- A fuse link's tail holds a small lever, the flipper, against this spring. When the link melts, the spring has to throw the flipper through 130 degrees and still push at the end.
- All positions are from the axis of the flipper's pin, which is 12 mm across.
- The flipper's ears leave 21 mm along the pin.
- Its blade's inner face is 12.5 mm from the axis. When set, the blade stands at 112 degrees to the base; thrown, at 242 degrees.
- The fixed support is a face square to the base, 9.4 mm in front of the axis and 4 to 8 mm above it.
- The tail pulls 33 mm from the axis. Of the link's 44.5 N limit the spring may use 20 N; the flipper's hooks need the rest.
- It waits fully wound for years, in rain and frost at -40 to +40 °C.
- 3,000 a year.

A torsion spring round the flipper's own pin needs no extra anchor. It is coiled from 1.8 mm stainless spring wire, which keeps its force outdoors without a coating.

The coil has 8.4 turns of 17 mm mean diameter when set. So many turns make it soft, yet over the throw the torque still falls by about four fifths. It is set with 160 degrees of wind: 190,000 x 0.515 x 2.79 / 450 = about 607 N·mm. At the tail that is 607 / 33 = 18 N, inside the 20 N. After the throw 30 degrees remain, or about 114 N·mm. The wire sees 607 / 0.573 = about 1,060 MPa when set, so it must be of spring temper.

Wound tight, the coil is still 15.2 mm inside, and clears the 12 mm pin. It is 19.4 mm long over the wire, with slightly open turns, and fits between the ears.

The long leg, 13 mm, splays out by 15 degrees until its end meets the blade. The short leg, 9 mm, lies flat on the fixed face.

CAD program (FreeCAD, mm):

```python
"""Flipper spring, drawn as set, with its 160 degrees of wind.

Z is the pin's axis, and Z = 0 is the middle of the long leg's wire.
Fitted, +X points 217 degrees from the front of the base, counted as the blade's angles are.
"""

from math import cos, pi, radians, sin

import FreeCAD as App
import Part
from FreeCAD import Vector

FLIPPER_ANGLE = 112
BLADE_IN = 12.5
COIL_R = 8.5
COIL_WIRE = 1.8
COIL_PITCH = 2.1
LEG_SPLAY = 15
SHORT_LEG = 9
LONG_LEG = (BLADE_IN - COIL_WIRE / 2 - COIL_R * cos(radians(LEG_SPLAY))) / sin(radians(LEG_SPLAY))
COIL_ANGLE = 8 * 360 + 270 - FLIPPER_ANGLE - LEG_SPLAY
COIL_LENGTH = COIL_PITCH * COIL_ANGLE / 360

coil = Part.Wire(Part.makeHelix(COIL_PITCH, COIL_LENGTH, COIL_R, 0, True).Edges)
start_dir = Vector(0, -2 * pi * COIL_R, COIL_PITCH)
section = Part.Wire(Part.Circle(Vector(COIL_R, 0, 0), start_dir, COIL_WIRE / 2).toShape())
spring = coil.makePipeShell([section], True, True)

ends = sorted(
    [f for f in spring.Faces if isinstance(f.Surface, Part.Plane)],
    key=lambda f: f.CenterOfMass.z,
)
legs = []
for end, length in zip(ends, (LONG_LEG, SHORT_LEG)):
    normal = end.normalAt(0, 0)
    direction = Vector(normal.x, normal.y, 0).normalize()
    legs.append(end.extrude(direction * length))

result = spring.multiFuse(legs).removeSplitter()
Part.show(result)
```
